Rear body of a servo motor, round its brake and rear bearing. Sizes are depths behind its joint with the housing, and (x, y) from the axis.
- Housing: bore 88 H7 x 5, four M4 screws at (±43.7, ±25), dowel 3 at (40.3, -29.2).
- Stator: its potted end, 81.6 diameter, reaches in to depth 9.6, with a lug up to y 43.4 (x -17 to 22.6); its lead header to depth 16.2.
- Brake: 72 diameter, depth 14 to 47, 10 Nm; three M4 at radius 31 (30°, 150°, 270°), dowel at 210°.
- Bearing: 35 x 11 from depth 50, sliding, with a 2 mm spring behind; 146 N.
- Connector: base 28 square, at y 50.5, depth 49.5; M2.5 at ±11.3; leads through 20.
- Lead socket: depth 20, M2.5 at (-11.3, 40.7) and (1.5, 40.7).
- Earth lug: M4 at (20, 25), depth 60.5.
- Encoder plate: M3 at (±33, 0), depth 69; its leads pass through.
- Cover: depth 76, lip 75.9, M3 at (±29, ±33).
- IP64; one side core at most.
- 20,000 a year.

So many seats at different depths suit a die casting in A380, turned at both ends. The die opens along the axis. Its one side core forms the connector's pad and the port below it.

The brake's room is 44.3 mm to each side at the joint, wider than the spigot's 44 mm radius. A full spigot ring would have nothing under it there, so the spigot is eight pads standing on wall and ribs.

A 4 mm wall at depth 64 parts brake from encoder, with a 24 mm window for the leads. From it rise the bearing hub, 43 mm across, and three ribbed bosses for the brake. Brake pilot (72.1 mm) and bearing seat (35.02 mm) are turned in one set-up, so the brake sits true to the shaft. The bearing can slide in its seat, and a 3 mm shoulder backs the spring.

Grooves 1.15 mm deep in both end faces take 1.5 mm O-rings.

CAD program (FreeCAD, mm):

```python
"""Rear shield."""

import math
import FreeCAD as App
import Part
from FreeCAD import Vector


def sin(degrees):
    return math.sin(math.radians(degrees))


def cos(degrees):
    return math.cos(math.radians(degrees))


def tan(degrees):
    return math.tan(math.radians(degrees))


def polar(radius, degrees):
    return radius * cos(degrees), radius * sin(degrees)


def swung(corner, degrees):
    x, y, *radius = corner
    return (x * cos(degrees) - y * sin(degrees), x * sin(degrees) + y * cos(degrees), *radius)


def four_holes(x, y):
    return [(x, y), (-x, y), (-x, -y), (x, -y)]


STOCK = 0.5  # left on castings for machining
LEAD = 0.5  # lead-in chamfers
DRAFT, CORE_DRAFT = 1, 2
POINT = 140  # drills
PITCH = {2.5: 0.45, 3: 0.5, 4: 0.7, 5: 0.8, 6: 1.0}
CLEAR = {2.5: 2.9, 3: 3.4, 4: 4.5, 5: 5.5}
FRAME = 98
HALF = FRAME / 2
SLANT, SLANT_ANGLE, EDGE_R, ROOT_R = 46.5, 24, 2, 1.5
PANEL_Y, PANEL_ROOT_Y, RIB_X, RIB_Y, RIB_ROOT_Y = 17.6, 21, 46.8, 30.2, 34.3
TIES = four_holes(43.7, 25)
TIE_D = 4
DOWEL = (40.3, -29.2)
DOWEL_D = 3
DOWEL_SLIP_D = 3.2
DOWEL_SLIP_L = 3.4
SPIGOT_D, SPIGOT_L, SPIGOT_BORE = 87.98, 4.5, 82  # js7 in the housing's H7, so that it always enters
GROOVE_W = 2
GROOVE_DEPTH = 1.15
HOUSING_SEAL_PATH = [(46.7, 11.7, 10), (34.4, 31.3, 10), (27.6, 46.7, 3.5)]  # a quarter, as (x, y, corner radius)
SHIELD_L, LUG_T, STEP, STEP_R = 76, 5, 68, 3
TOP_DRAFT, SLANT_DRAFT, PANEL_DRAFT, PANEL_END_X = 0.6, 1.3, 0.9, 45.4
CROWN_Y, CROWN_R = 43, 104
ROOM = [(44.4, 10.8, 3), (39, 14.5, 3), (25.7, 44.4, 4)]
REAR_POCKET = [(40.9, 12, 4), (0, 53, 37.5)]
COVER_SEAL_PATH = [(43.1, 13.5, 5), (0, 57.3, 40.2)]
WALL, WALL_T, SPIGOT_SPAN = 64, 4, (21, 36)
SPIGOT_RIB_ANGLES, SPIGOT_RIB_R, SPIGOT_RIB_T = (48, 132, 228, 312), 41.5, 4
WALL_POCKETS, WALL_POCKET_L = [((24, 36), (17, 38.5), 4.4)], 4  # from, to, wide
BRAKE_DEPTH, BRAKE_PILOT_L, SHIELD_RIB_T, BRAKE_ANGLES = 47, 3, 3, (30, 150, 270)
REAR_BEARING, REAR_BEARING_DEPTH, REAR_SEAT_D = (15, 21.4, 35, 11), 50, 35.02  # 6202
SPRING_ROOM, SHOULDER_T, SHOULDER_BORE, REAR_HUB_D, REAR_RECESS_D = 2, 3, 27, 43, 45
REAR_SEAT_END = REAR_BEARING_DEPTH + REAR_BEARING[3] + SPRING_ROOM
REAR_HUB_END = REAR_SEAT_END + SHOULDER_T
COVER_PILOT_D, COVER_PILOT_L = 76, 3
WINDOW_W, WINDOW_Y = 24, (25, 34)
SUPPORT_X, SUPPORT_DEPTH, BOSS_D = 33, 69, 8
SUPPORT_SCREWS = [(SUPPORT_X, 0), (-SUPPORT_X, 0)]
EARTH, EARTH_DEPTH = (20, 25), 60.5
M3_THREAD_L, M3_HOLE_L = 6.5, 8
PORT_D, PORT_FLOOR_Y, PAD_RIB_Y = 20, 36.5, 41.6
PAD_DEPTH, PAD_W, PAD_R, PAD_Y, PAD_BLEND = 49.5, 28, 2.5, 50.5, 0.8
PAD_SCREWS, PAD_THREAD_L, PAD_HOLE_L = four_holes(11.3, 11.3), 5.5, 7  # depths
COVER_SCREWS = four_holes(29, 33)
SOCKET_DEPTH = 20
SOCKET_BOSS_D = 5.8
SOCKET_SCREWS = [(x, 40.7) for x in (PAD_SCREWS[1][0], 1.5)]
SOCKET_THREAD, SOCKET_THREAD_L, SOCKET_HOLE_L = 2.5, 5, 6.5
BRAKE_D = 72
BRAKE_SEAT_D = BRAKE_D + 0.1
BRAKE_SCREWS = [polar(31, a) for a in BRAKE_ANGLES]
BRAKE_DOWEL = polar(31, 210)
X, Y, Z = Vector(1, 0, 0), Vector(0, 1, 0), Vector(0, 0, 1)
XZ = App.Placement(Vector(), App.Rotation(X, 90))
YZ = App.Placement(Vector(), App.Rotation(Vector(1, 1, 1), 120))


def level(z):
    return App.Placement(Vector(0, 0, z), App.Rotation())


def rounded(before, corner, after):
    """Start, middle and end of the arc that rounds a corner (x, y, radius); a sharp corner is one point."""
    point = Vector(*corner[:2])
    if len(corner) < 3:
        return [point]
    back, on = ((Vector(*c[:2]) - point).normalize() for c in (before, after))
    half = math.degrees(back.getAngle(on)) / 2
    return [point + back * (corner[2] / tan(half)), point + (back + on).normalize() * (corner[2] * (1 / sin(half) - 1)), point + on * (corner[2] / tan(half))]


def joined(turns, plane):
    """A closed wire through points and arcs, with lines between those that don't touch."""
    turns = [[plane.multVec(p) for p in turn] for turn in turns]
    edges = []
    for last, turn in zip([turns[-1], *turns], turns):
        if last[-1].distanceToPoint(turn[0]) > 1e-6:
            edges.append(Part.LineSegment(last[-1], turn[0]).toShape())
        if len(turn) > 1:
            edges.append(Part.Arc(*turn).toShape())
    return Part.Wire(edges)


def outline(corners, plane=App.Placement()):
    """A closed outline through corners (x, y) or (x, y, radius)."""
    return joined([rounded(corners[k - 1], c, corners[(k + 1) % len(corners)]) for k, c in enumerate(corners)], plane)


def inset(corners, by):
    """The corners of a counterclockwise outline, moved in; its roundings stay concentric."""
    moved = []
    for k, (x, y, *radius) in enumerate(corners):
        point = Vector(x, y, 0)
        into = (point - Vector(*corners[k - 1][:2])).normalize()
        on = (Vector(*corners[(k + 1) % len(corners)][:2]) - point).normalize()
        shift = by / (1 + into.dot(on))
        less = by if into.x * on.y - into.y * on.x > 0 else -by
        moved.append((x - (into.y + on.y) * shift, y + (into.x + on.x) * shift, *[r - less for r in radius]))
    return moved


def tapered(corners, z0, z1, taper):
    """A solid from an outline at z0 to z1, that narrows by the taper."""
    far = inset(corners, abs(z1 - z0) * tan(taper))
    return Part.makeLoft([outline(corners, level(z0)), outline(far, level(z1))], True, True)


def rectangle(x0, y0, x1, y1, *radius):
    return [(x0, y0, *radius), (x1, y0, *radius), (x1, y1, *radius), (x0, y1, *radius)]


def revolved(corners):
    """(radius, z) corners, revolved about Z."""
    return Part.Face(outline(corners, XZ)).revolve(Vector(), Z, 360)


def all_round(quarter):
    """A quarter's corners, mirrored about both axes."""
    upper = quarter + [(-x, y, *r) for x, y, *r in quarter[::-1] if x]
    return upper + [(-x, -y, *r) for x, y, *r in upper if y]


def bore_section(d, depth, thread=None, thread_l=0):
    """A blind hole from z = 0 down, with the drill's point; a thread is plain at its major diameter."""
    mouth = [(thread / 2, 0), (thread / 2, -thread_l), (d / 2, -thread_l)] if thread else [(d / 2, 0)]
    return [(0, 0), *mouth, (d / 2, -depth), (0, -depth - d / 2 / tan(POINT / 2))]


def blind_hole(d, depth, thread_l=0):
    return revolved(bore_section(d - PITCH[d], depth, d, thread_l) if thread_l else bore_section(d, depth))


def slant_x(y, inset=0):
    return (SLANT - inset - y * sin(SLANT_ANGLE)) / cos(SLANT_ANGLE)


def body_corners(top, inset, panel, root_y, ribs=False):
    rib = [(RIB_X - inset, RIB_Y - inset, ROOT_R), (slant_x(RIB_ROOT_Y - inset, inset), RIB_ROOT_Y - inset, EDGE_R)]
    root = [(slant_x(root_y, inset), root_y, ROOT_R)]
    return all_round([(*panel, EDGE_R), *(rib if ribs else root), (slant_x(top, inset), top, EDGE_R)])


def shield_corners(depth, ribs=False):
    fall = HALF - PANEL_END_X - SHIELD_L * tan(PANEL_DRAFT)
    panel = (HALF - depth * tan(PANEL_DRAFT) - fall * (depth / SHIELD_L) ** 2, PANEL_Y - depth * tan(PANEL_DRAFT) * 0.8)
    return body_corners(HALF - depth * tan(TOP_DRAFT), depth * tan(SLANT_DRAFT), panel, PANEL_ROOT_Y - depth * tan(DRAFT), ribs)


def above_crown(z0, z1, crown_y):
    """What is taken off the top between two stations to leave the shallow crown."""
    centre = Vector(0, CROWN_Y - CROWN_R, 0)
    corners = [(crown_y, z0, STEP_R), (crown_y - (z0 - z1) * tan(DRAFT), z1), (FRAME, z1), (FRAME, z0)]
    return Part.Face(outline(corners, YZ)).rotated(centre, Z, -25).revolve(centre, Z, 50)


def seal_groove(quarter, z, depth):
    outer, inner = (Part.Face(outline(inset(all_round(quarter), side * GROOVE_W / 2), level(z))).extrude(Vector(0, 0, depth)) for side in (-1, 1))
    return outer.cut(inner)


def slot(start, end, wide, z):
    start, end = Vector(*start), Vector(*end)
    along = (end - start).normalize() * (wide / 2)
    side = Vector(-along.y, along.x, 0)
    return joined([[end - side, end + along, end + side], [start + side, start - along, start - side]], level(z))


def pockets(slots, z, depth, taper):
    """Slots that core a thick place, in all four quarters."""
    cores = []
    for start, end, wide in slots:
        for sx, sy in four_holes(1, 1):
            ends = (sx * start[0], sy * start[1]), (sx * end[0], sy * end[1])
            cores.append(Part.makeLoft([slot(*ends, wide, z), slot(*ends, wide - 2 * depth * tan(taper), z - depth)], True, True))
    return cores


def spigot_corners(z, way):
    """A spigot from its end to its shoulder at z; it points along way."""
    r = SPIGOT_D / 2
    return [(x, z + way * along) for x, along in ((SPIGOT_BORE / 2 - 1, SPIGOT_L), (r - LEAD, SPIGOT_L), (r, SPIGOT_L - LEAD), (r, 0))]


def spigot_cut(z, way):
    far = z + way * (SPIGOT_L + 2)
    return revolved([*spigot_corners(z, way), (FRAME, z), (FRAME, far), (SPIGOT_BORE / 2 - 1, far)])


def shield_skin():
    skin = Part.makeLoft([outline(shield_corners(d), level(-d)) for d in (LUG_T, SHIELD_L / 2, SHIELD_L + STOCK)], True, False, False, 8)
    relief = above_crown(-STEP, -SHIELD_L - 4, CROWN_Y + (SHIELD_L - STEP) * tan(DRAFT))
    skin = skin.cut(relief).cut(relief.rotated(Vector(), Z, 180))
    behind = [e for e in skin.Edges if max(v.Z for v in e.Vertexes) < 0.1 - STEP and e.CenterOfMass.z > -SHIELD_L and abs(e.CenterOfMass.y) > RIB_Y]
    skin = skin.makeFillet(ROOT_R, [e for e in behind if abs(e.CenterOfMass.x) > 1 or abs(e.CenterOfMass.y) > CROWN_Y + STEP_R + 1])
    lugs = Part.makeLoft([outline(shield_corners(d, ribs=True), level(-d)) for d in (-STOCK, LUG_T)], True, True)
    return skin.fuse(lugs).removeSplitter()


def shield_room():
    """The room round the brake, with an even wall all round it, less the ribs under the spigot and the socket's two bosses."""
    r, top, through = SOCKET_BOSS_D / 2, SPIGOT_L + STOCK, WALL + WALL_POCKET_L + 1
    room = tapered(all_round(ROOM), top, -WALL, SLANT_DRAFT)
    room = room.makeFillet(1, [e for e in room.Edges if abs(e.CenterOfMass.z + WALL) < 0.01])
    room = room.fuse(pockets(WALL_POCKETS, -WALL, WALL_POCKET_L, 3 * CORE_DRAFT)).removeSplitter()
    rib = [(SPIGOT_RIB_R, -SPIGOT_RIB_T / 2, 1), (HALF, -SPIGOT_RIB_T / 2), (HALF, SPIGOT_RIB_T / 2), (SPIGOT_RIB_R, SPIGOT_RIB_T / 2, 1)]
    for angle in SPIGOT_RIB_ANGLES:
        room = room.cut(tapered([swung(c, angle) for c in rib], top, -through, -DRAFT))
    for x, y in SOCKET_SCREWS:
        boss = [(x - r, y - r, r - 0.1), (x + r, y - r, r - 0.1), (x + r, HALF), (x - r, HALF)]
        room = room.cut(tapered(boss, -SOCKET_DEPTH, -through, -DRAFT))
    return room


PAD = App.Placement(Vector(0, PAD_Y, -PAD_DEPTH), App.Rotation(X, -90))


def port_core():
    return Part.makeCone(PORT_D / 2 - STOCK - 0.8, PORT_D / 2 - STOCK, PAD_Y - PORT_FLOOR_Y, Vector(0, PORT_FLOOR_Y + STOCK, -PAD_DEPTH), Y)


def arc_round(centre, radius, start, end):
    """Start, middle and end of an arc, from the side of one point to the side of another."""
    a, b = (start - centre).normalize(), (end - centre).normalize()
    return [centre + a * radius, centre + (a + b).normalize() * radius, centre + b * radius]


def brake_ribs(z, grow=0):
    """The outline of the rear hub with the brake's ribs and screw bosses, grown all round."""
    hub, rib, boss, blend = REAR_HUB_D / 2 + grow, SHIELD_RIB_T / 2 + grow, BOSS_D / 2 - 0.3 + grow, 1.5 - grow
    across = rib + blend
    reach = math.sqrt((boss + blend) ** 2 - across ** 2)
    screw = Vector(31, 0, 0)
    root = Vector(math.sqrt((hub + blend) ** 2 - across ** 2), across, 0)
    before, behind = screw + Vector(-reach, across, 0), screw + Vector(reach, across, 0)
    side = [
        arc_round(root, blend, Vector(), root - Y),
        arc_round(before, blend, before - Y, screw),
        arc_round(screw, boss, before, behind),
        arc_round(behind, blend, screw, behind - Y),
        [Vector(HALF - 5.5 + grow, rib, 0)]]
    spread = math.degrees(math.atan2(root.y, root.x))
    turns = []
    for angle in BRAKE_ANGLES:
        swing = App.Rotation(Z, angle)
        turns += [[swing.multVec(Vector(p.x, -p.y, 0)) for p in turn] for turn in side]
        turns += [[swing.multVec(p) for p in turn[::-1]] for turn in side[::-1]]
        turns.append([Vector(*polar(hub, angle + a)) for a in (spread, 60, 120 - spread)])
    return joined(turns, level(z))


def shield_casting():
    top, floor, spigot, seat = STOCK - BRAKE_DEPTH, -WALL - WALL_T, SPIGOT_D / 2 + STOCK, REAR_SEAT_D / 2 - STOCK
    sunk = top + WALL + 1  # ribs and bosses end inside the wall

    first, last = SPIGOT_SPAN
    blocks = [
        [polar(r, start + a) for r, a in ((SPIGOT_BORE / 2 - 2, 0), (HALF, 0), (HALF, last - first), (SPIGOT_BORE / 2 - 2, last - first))]
        for start in (first, -last, 180 + first, 180 - last)]
    rib = rectangle(spigot - SPIGOT_L, -(SPIGOT_RIB_T + 1) / 2, spigot + SPIGOT_L, (SPIGOT_RIB_T + 1) / 2)
    blocks += [[swung(c, a) for c in rib] for a in SPIGOT_RIB_ANGLES]
    rim = Part.makeCone(spigot + 0.25, spigot + 0.25 - SPIGOT_L * tan(3), SPIGOT_L, Vector(0, 0, STOCK))
    casting = shield_skin().fuse([tapered(b, STOCK, STOCK + SPIGOT_L, 3).common(rim) for b in blocks]).removeSplitter()

    pad = tapered(rectangle(-PAD_W / 2, -PAD_W / 2, PAD_W / 2, PAD_W / 2, PAD_R), STOCK, STOCK - 4, -3)
    casting = casting.fuse(pad.transformed(PAD.toMatrix())).removeSplitter()
    casting = casting.makeFillet(PAD_BLEND, [
        e for e in casting.Edges
        if HALF - 1 < e.CenterOfMass.y < HALF and max(abs(e.CenterOfMass.x), abs(e.CenterOfMass.z + PAD_DEPTH)) < PAD_W / 2 + 1])
    casting = casting.cut(shield_room())

    casting = casting.fuse(Part.makeLoft([brake_ribs(top), brake_ribs(top - sunk, sunk * tan(DRAFT * 1.5))], True, True))
    rib = rectangle(BRAKE_SEAT_D / 2 - STOCK, -(SHIELD_RIB_T - 0.4) / 2, HALF - 5 - STOCK, (SHIELD_RIB_T - 0.4) / 2)
    for angle in BRAKE_ANGLES:
        casting = casting.fuse(tapered([swung(c, angle) for c in rib], BRAKE_PILOT_L - BRAKE_DEPTH, -BRAKE_DEPTH, -CORE_DRAFT))
    casting = casting.fuse(Part.makeCone(DOWEL_D + 0.6, DOWEL_D, sunk, Vector(*BRAKE_DOWEL, top - sunk)))
    x, y = PAD_SCREWS[0][0], PAD_RIB_Y + 2
    casting = casting.fuse(tapered(rectangle(x - 2.5, y - 2, x + 2.5, y + 2, 1.5), PAD_W / 2 + 2 - PAD_DEPTH, -WALL - 1, -DRAFT))
    casting = casting.fuse(Part.makeCone(BOSS_D / 2 + 0.4, BOSS_D / 2, WALL + 1 - EARTH_DEPTH, Vector(*EARTH, -WALL - 1)))
    casting = casting.removeSplitter()

    casting = casting.cut(revolved([
        (0, top), (seat + 0.1, top), (seat - 0.7, STOCK - REAR_SEAT_END), (SHOULDER_BORE / 2 + 0.3, STOCK - REAR_SEAT_END), (SHOULDER_BORE / 2, -REAR_HUB_END),
        (REAR_RECESS_D / 2, -REAR_HUB_END, 0.8), (REAR_RECESS_D / 2 + 1, floor), (0, floor)]))
    casting = casting.cut(tapered(all_round(REAR_POCKET), -SHIELD_L - STOCK, floor, 3))
    for x, y in SUPPORT_SCREWS:
        casting = casting.fuse(Part.makeCone(BOSS_D / 2 - 0.5, BOSS_D / 2, SUPPORT_DEPTH + STOCK + floor, Vector(x, y, -SUPPORT_DEPTH - STOCK)))
    casting = casting.removeSplitter()
    casting = casting.cut(tapered(rectangle(-WINDOW_W / 2, WINDOW_Y[0], WINDOW_W / 2, WINDOW_Y[1], 3), floor, floor + WALL_T, 4))
    for x, y in COVER_SCREWS:
        casting = casting.cut(Part.makeCone((3 - PITCH[3]) / 2 - 0.05, (3 - PITCH[3]) / 2 - 0.3, M3_HOLE_L + STOCK, Vector(x, y, -SHIELD_L - STOCK)))
    return casting.cut(port_core())


BRAKE_PILOT = [(BRAKE_SEAT_D / 2 + 2 * LEAD, BRAKE_PILOT_L - BRAKE_DEPTH), (BRAKE_SEAT_D / 2, BRAKE_PILOT_L - BRAKE_DEPTH - 2 * LEAD), (BRAKE_SEAT_D / 2, -BRAKE_DEPTH)]

seat, end = REAR_SEAT_D / 2, -SHIELD_L
shield = shield_casting()
shield = shield.cut(spigot_cut(0, 1))
shield = shield.cut(Part.makeCylinder(SPIGOT_D / 2, 1, Vector(0, 0, SPIGOT_L)))
shield = shield.cut(revolved([
    (0, BRAKE_PILOT_L - BRAKE_DEPTH), *BRAKE_PILOT, (seat + LEAD, -BRAKE_DEPTH), (seat, -BRAKE_DEPTH - LEAD), (seat, -REAR_SEAT_END), (0, -REAR_SEAT_END)]))
shield = shield.cut(revolved([
    (0, end + COVER_PILOT_L + 1), (COVER_PILOT_D / 2, end + COVER_PILOT_L + 1), (COVER_PILOT_D / 2, end), (FRAME, end), (FRAME, end - 2), (0, end - 2)]))
shield = shield.cut(seal_groove(HOUSING_SEAL_PATH, 0, -GROOVE_DEPTH))
shield = shield.cut(seal_groove(COVER_SEAL_PATH, end, GROOVE_DEPTH))

holes = []
for x, y in SUPPORT_SCREWS:
    shield = shield.cut(Part.makeCylinder(BOSS_D / 2 + 1, 1, Vector(x, y, -SUPPORT_DEPTH - 1)))
    holes.append(Part.makeCylinder(3 / 2, SUPPORT_DEPTH - WALL, Vector(x, y, -SUPPORT_DEPTH)))
for x, y in TIES:
    holes.append(Part.makeCylinder(CLEAR[TIE_D] / 2, LUG_T, Vector(x, y, -LUG_T)))
for places, d in ((BRAKE_SCREWS, CLEAR[4]), ([BRAKE_DOWEL], DOWEL_SLIP_D), ([EARTH], 4)):
    for x, y in places:
        holes.append(Part.makeCylinder(d / 2, WALL + WALL_T - BRAKE_DEPTH, Vector(x, y, -WALL - WALL_T)))
for x, y in SOCKET_SCREWS:
    holes.append(blind_hole(SOCKET_THREAD, SOCKET_HOLE_L, SOCKET_THREAD_L).translated(Vector(x, y, -SOCKET_DEPTH)))
holes.append(blind_hole(DOWEL_SLIP_D, DOWEL_SLIP_L).translated(Vector(*DOWEL, 0)))
for x, y in COVER_SCREWS:
    holes.append(blind_hole(3, M3_HOLE_L, M3_THREAD_L).rotated(Vector(), X, 180).translated(Vector(x, y, end)))
for hole in holes:
    shield = shield.cut(hole)

shield = shield.cut(Part.makeBox(2 * PAD_W, 2, 2 * PAD_W, Vector(-PAD_W, PAD_Y, -PAD_DEPTH - PAD_W)))
shield = shield.cut(Part.makeCylinder(PORT_D / 2, PAD_Y - PORT_FLOOR_Y, Vector(0, PORT_FLOOR_Y, -PAD_DEPTH), Y))
for x, y in PAD_SCREWS:
    place = PAD * App.Placement(Vector(x, y, 0), App.Rotation())
    shield = shield.cut(blind_hole(2.5, PAD_HOLE_L, PAD_THREAD_L).transformed(place.toMatrix()))

result = shield.removeSplitter()
Part.show(result)
```
